A depth camera looks out of a delivery robot's mast, down at the floor ahead. It needs a white housing that people can brush against. Origin: on the mast's flat front, at the window's height; x across, z up, mm.
- Camera: 70 wide, 20 high. The middle of its front lies 7 ahead of the mast at z = 3, and it looks 36° downward. It is held from behind, not by the housing.
- It passes an opening in the mast, 74 x 40, with its middle at z = 9, which must be covered. The mast's front is flat over a width of 88, between rounded corners.
- The mast has two 3.4 holes at (±25, 52) for 2.9 mm tapping screws from behind.
- Window pane to be held: 76 x 19 x 1.5, with round ends, square to the view.
- A screen higher up stands 54 ahead of the mast; stay behind it.
- No screw may show.
- 1,000 a year, indoors.

A closed, sloping shape with bosses inside suits an ABS moulding with 2.5 mm walls. It opens toward the mast, so the mould parts where the hood lies on it, and the sides taper by 2°.

The lower face slopes by 36°, parallel to the camera's front and 5 mm ahead of it: 2.5 mm of wall, 1.5 mm of pane and 1 mm of air. The pane is bonded inside, behind a slot of 70 x 14, which leaves it a rim of 1.6 to 3.4 mm. The slot is cut along the mould's pull and not square to the face, so it needs no slide.

The hood is 86 mm wide at the mast and runs from z = −15 to 71. It covers the opening all round and leaves room for the two screws above it. They enter bosses with tapered holes 12 mm deep, reached only from inside the mast. At 34 mm the hood stays well behind the screen. Inside corners are rounded, smaller at the bosses' roots to avoid sink marks.

The outside is rounded for people to brush against: left plain, the edges where the sides meet the sloping faces would be sharp, at about 90°, and so would the slot's outer rim, at 54° along its lower edge. The first are rounded by 1.5 mm and the rim by 0.5 mm. The brow over the window has corners of 2 mm in its profile, since a rounding of 1.5 mm can't run round a corner as tight as itself. All these roundings open along the mould's pull.

CAD program (CadQuery, mm):

```python
"""Camera hood."""

import math
import cadquery as cq

WALL = 3  # only sets the two radii below; the hood's own wall is POD_WALL
ROUND, ROOT = WALL / 2, WALL / 4  # radii in inside corners: of the profile, and at the bosses' roots
SLOT_DRAFT = 0.6
POD_W = 86
POD_TILT = 36
POD_WALL = 2.5
POD_OUT = 11  # the window's middle, ahead of the mast
SIDE_R, RIM_R = 1.5, 0.5  # outside edges that people brush against: where the sides meet the sloping faces, and round the slot
POD_SCREW_X, POD_SCREW_Z = 25, 52  # above the window
PANE_L = 76
PANE_H = 19


def tan(degrees):
    return math.tan(math.radians(degrees))


def polar(radius, degrees):
    return radius * math.cos(math.radians(degrees)), radius * math.sin(math.radians(degrees))


def outline(corners):
    """A sketch through corners (u, v) or (u, v, radius)."""
    points = [c[:2] for c in corners]
    sketch = cq.Sketch().polygon([*points, points[0]])
    for c in corners:
        if len(c) > 2:
            corner = cq.selectors.NearestToPointSelector((c[0], c[1], 0))
            sketch = sketch.vertices(corner).fillet(c[2]).reset()
    return sketch


def across(corners, width):
    """A profile (y, z) drawn out along x, evenly to both sides."""
    return cq.Workplane("YZ").placeSketch(outline(corners)).extrude(width / 2, both=True)


def cones(points, radius, end_radius, length):
    """Cones that stand on the back plane and point into the hood."""
    cone = cq.Solid.makeCone(radius, end_radius, length)
    return cq.Workplane("XZ").pushPoints(points).eachpoint(lambda loc: cone.moved(loc), True, combine=True)


def pilots(points, depth):
    """Moulded holes for 2.9 mm tapping screws, in from the back plane."""
    return cones(points, 1.19, 1.19 - depth * tan(SLOT_DRAFT), depth)


POD_SCREWS = [(s * POD_SCREW_X, POD_SCREW_Z) for s in (-1, 1)]
POD_FACE = cq.Plane((0, -POD_OUT, 0), (1, 0, 0), (0, *polar(1, 180 + POD_TILT)))


def pod_front(inset, depth):
    """The hood's section at a depth ahead of the back plane, with 2 degrees of draft."""
    shrink = depth * tan(2)
    sketch = cq.Sketch().rect(POD_W - 2 * inset - 2 * shrink, 90 - 2 * shrink)
    if not inset:
        sketch = sketch.vertices().fillet(7 - shrink).reset()
    return sketch.moved(cq.Location((0, 0, depth)))


def pod_body(inset):
    under = lambda z: (inset / math.cos(math.radians(POD_TILT)) - POD_OUT - z * tan(POD_TILT), z)
    sole = (0, under(0)[0] / tan(POD_TILT))
    if inset:
        side = [sole, (*under(17.4), ROUND + inset), (-30.2, 19.4, ROUND), (-31.2, 21.7, ROUND), (-3.5, 68.3, ROUND), (0, 68.6)]
    else:
        side = [sole, (*under(15), ROUND), (-32, 17, 2), (-34, 22, 2), (-5, 71, 4), (0, 71.3)]  # its outer corners are wider than SIDE_R, which runs round them
    return (
        cq.Workplane("XZ", origin=(0, 0, 28))
        .placeSketch(pod_front(inset, 0), pod_front(inset, 40))
        .loft(ruled=True)
        .intersect(across(side, 100))
        # the edges that climb along both sides, but not those on the back
        .edges("not >Y")
        .filter(lambda e: abs(e.endPoint().z - e.startPoint().z) > 0.01)
        .fillet(POD_WALL / 2 if inset else SIDE_R)
    )


bosses = cones(POD_SCREWS, 3, 3.4, 25)
hood = pod_body(0).cut(pod_body(POD_WALL).cut(bosses))

# the bosses' roots, on the inside of the upper sloping wall
roots = cq.selectors.BoxSelector(
    (-POD_SCREW_X - 2, -15, POD_SCREW_Z - 2), (POD_SCREW_X + 2, -11, POD_SCREW_Z + 2)
)
hood = hood.edges(roots).fillet(ROOT)
hood = hood.cut(pilots(POD_SCREWS, 12))

# the window's slot, cut straight along y through the tilted wall
slot = (
    cq.Workplane(POD_FACE)
    .workplane(offset=-POD_WALL / 2)
    .slot2D(PANE_L - 6, PANE_H - 5)
    .translate((0, 3, 0))
    .val()
)
hood = hood.cut(cq.Workplane(obj=cq.Solid.extrudeLinear(slot, [], cq.Vector(0, -6, 0))))


def on_rim(edge):
    p = POD_FACE.toLocalCoords(edge.Center())
    return abs(p.z) < 0.01 and abs(p.x) < PANE_L / 2 and abs(p.y) < PANE_H / 2


hood = hood.edges().filter(on_rim).fillet(RIM_R)  # the slot's outer rim

result = hood
```
